In a band saw's vise, a screw under the bed moves the jaw on top of it. This part joins the two through a slot. Heights are from the bed's top face.
- Slot: 50 mm wide, between lips 20 mm thick; its end corners have 10 mm radius. Below the lips the room is at least 92 mm wide and reaches down to -130 mm.
- Screw: steel, Tr32 x 6, along the slot at -45 mm.
- Jaw: about 160 mm wide, sliding on the bed. Its sole has a pocket 100.1 x 50 mm, 4 mm deep, with 11 mm corners. An M20 bolt comes down through the pocket's middle to -19 mm.
- The screw pushes with 8.3 kN. The jaw must stay square, must not lift, and must still slide when wound by hand.
- The part ends the jaw's opening travel at the slot's end.
- Chips and coolant; oiled weekly. 200 a year.

The nut has to push the jaw, guide it and hold it down. It is milled from cast CuSn12 bar, since bronze runs well on a steel screw.

- **Tongue, 100 x 49.9 mm.** It fills the slot with 0.05 mm a side. On its 78 mm of straight flank, that play lets a 160 mm jaw stand 0.1 x 160 / 78 = 0.2 mm out of square. Its 11 mm corners clear those of the slot.
- **Top, 4 mm above the bed.** It enters the jaw's pocket and pushes on its end, so the bolt is not sheared: 8300 / (27.9 x 4) = 74 N/mm², even without the bolt's friction.
- **Body, 84 mm wide.** Its shoulders reach 17 mm under each lip. The bolt draws nut and jaw solidly together, and 0.1 mm of play is left at the lips, so the jaw slides but cannot lift.
- **Bolt thread.** It stops 2 mm above the screw's thread, so the two never meet.

The part in OpenSCAD (millimetres):

```openscad
// Jaw nut.

$fn = 96;

RUN = 0.05;
BED_LIP = 20;
NUT_L = 100;
BED_SLOT = 50;
TENON_H = 4;
SCREW_Z = -45;
SCREW_D = 32;
eps = 0.01;

module block(size, zs, radius = 0) {
    translate([0, 0, zs[0]])
        linear_extrude(zs[1] - zs[0])
            offset(r = radius)
                square([size[0] - 2 * radius, size[1] - 2 * radius], center = true);
}

difference() {
    union() {
        block([NUT_L, 84], [SCREW_Z - 28, -BED_LIP - 0.1]);
        block([NUT_L, BED_SLOT - 2 * RUN], [SCREW_Z, TENON_H], radius = 11);
    }

    translate([0, 0, SCREW_Z])
        rotate([0, 90, 0])
            cylinder(d = SCREW_D, h = NUT_L + 2 * eps, center = true);

    translate([0, 0, SCREW_Z + SCREW_D / 2 + 2])
        cylinder(d = 20, h = TENON_H - SCREW_Z - SCREW_D / 2 - 2 + eps);
}
```
